The hardest-worked pinion of a micro servo runs greased on a fixed Ø1.2 pin and drives the 29-tooth output gear: module 0.3, shifted 0.2, 6.0 mm away, 2.9:1, with 0.3 N·m at stall. Take the underside of its bronze wheel as zero and count toward the teeth: the output gear spans 0.3 to 2.0; the next gear on the pin ends at 2.15, and another wheel floats up to that same level and reaches within 0.97 of the pin's axis. On the other side are the wheel, with a plain Ø3.1 bore 1.3 deep that must be driven without slip, and a stop at −1.45. It should float 0.15 along the pin, and 10,000 are wanted yearly.

A ratio of 2.9 means ten teeth. They are shifted outward by 0.35, which thickens the roots and suits centres 0.15 over standard. Stall puts 0.3 / 0.00154 = 195 N on them, more than a soft steel would bear, so the pinion is 16MnCr5, turned from solid bar, hobbed, case-hardened and ground.

The hob runs the whole length. The teeth stay full for 2.05, which covers the output gear, or all but 0.1 of it when the pinion floats to its far stop. Beyond the shoulder they are turned down to a Ø3.18 stub, 0.08 over the wheel's bore, so ten hard edges cut their own keys in the bronze.

Full teeth can't go on to the next gear, because the passing wheel would strike them. They stop 0.1 short, and a plain Ø1.7 collar, inside that wheel's reach of 0.97, makes the thrust face. With the 1.3 stub the length is 3.45 in a space of 3.6. The bore is Ø1.215, for 0.015 of play.

The model, in CadQuery:

```python
"""Pinion C."""

from math import acos, cos, pi, radians, sin, tan
import cadquery as cq

FINE_LEAD_IN = 0.15
BREAK = 0.1


class Gear:
    def __init__(self, module, teeth, shift, backlash, pressure_angle=20):
        self.module = module
        self.teeth = teeth
        self.shift = shift
        self.backlash = backlash
        self.pressure_angle = pressure_angle

    @property
    def pitch_d(self):
        return self.module * self.teeth

    @property
    def tip_d(self):
        return self.pitch_d + 2 * self.module * (1 + self.shift)

    @property
    def root_d(self):
        return self.tip_d - 4.5 * self.module


PINION_C = Gear(0.3, 10, 0.35, 0.008)
CENTRE_PIN_D = 1.2
PIN_PLAY = 0.015
WHEEL_C_T = 1.2
PROUD = 0.1  # the pinion's ends are its ground thrust faces: the stub runs this far past the wheel's toothed disc, flush with its hub, and a plain collar stands as far out of the teeth
COLLAR_D = 1.7  # clears the teeth of the passing wheel
PINION_C_FACE = 2.05
WHEEL_C_BORE_D = 3.1
STUB_BITE = 0.08


def gear_outline(gear):
    """Involute teeth with round roots, one of them on +X; each flank is an arc through three points of the involute."""
    angle = radians(gear.pressure_angle)
    base_r, root_r, tip_r = gear.pitch_d / 2 * cos(angle), gear.root_d / 2, gear.tip_d / 2
    thickness = gear.module * (pi / 2 + 2 * gear.shift * tan(angle)) - gear.backlash
    fillet_r = root_r + gear.module / 4
    foot_r = max(base_r, fillet_r)
    middle_r = 0.55 * foot_r + 0.45 * tip_r

    def flank(r, side, tooth):
        roll = acos(min(base_r / r, 1))
        turn = side * (thickness / gear.pitch_d + tan(angle) - angle - tan(roll) + roll) + 2 * pi * tooth / gear.teeth
        return r * cos(turn), r * sin(turn)

    outline = cq.Workplane("XY").moveTo(*flank(fillet_r, -1, 0))
    for tooth in range(gear.teeth):
        if foot_r > fillet_r:
            outline = outline.lineTo(*flank(foot_r, -1, tooth))
        outline = (
            outline.threePointArc(flank(middle_r, -1, tooth), flank(tip_r, -1, tooth))
            .threePointArc(flank(tip_r, 0, tooth), flank(tip_r, 1, tooth))
            .threePointArc(flank(middle_r, 1, tooth), flank(foot_r, 1, tooth))
        )
        if foot_r > fillet_r:
            outline = outline.lineTo(*flank(fillet_r, 1, tooth))
        outline = outline.threePointArc(flank(root_r, 0, tooth + 0.5), flank(fillet_r, -1, tooth + 1))
    return outline.close()


gear = PINION_C
face = PINION_C_FACE
wheel_bore_d = WHEEL_C_BORE_D
wheel_t = WHEEL_C_T
pin_d = CENTRE_PIN_D

stub_r, stub_l = (wheel_bore_d + STUB_BITE) / 2, wheel_t + PROUD
teeth = gear_outline(gear).extrude(face + stub_l).translate((0, 0, -stub_l))
around_stub = (
    cq.Workplane("XZ")
    .polyline([(stub_r - FINE_LEAD_IN, -stub_l), (gear.tip_d, -stub_l), (gear.tip_d, 0), (stub_r, 0), (stub_r, FINE_LEAD_IN - stub_l)])
    .close()
    .revolve(360, (0, 0, 0), (0, 1, 0))
)
collar = cq.Workplane("XY").circle(COLLAR_D / 2).extrude(face + PROUD)

result = (
    teeth.cut(around_stub)
    .union(collar)
    .faces(">Z")
    .workplane(origin=(0, 0, 0))
    .hole(pin_d + PIN_PLAY)
    .faces(">Z")
    .edges(cq.selectors.RadiusNthSelector(0))
    .chamfer(BREAK)
)
```
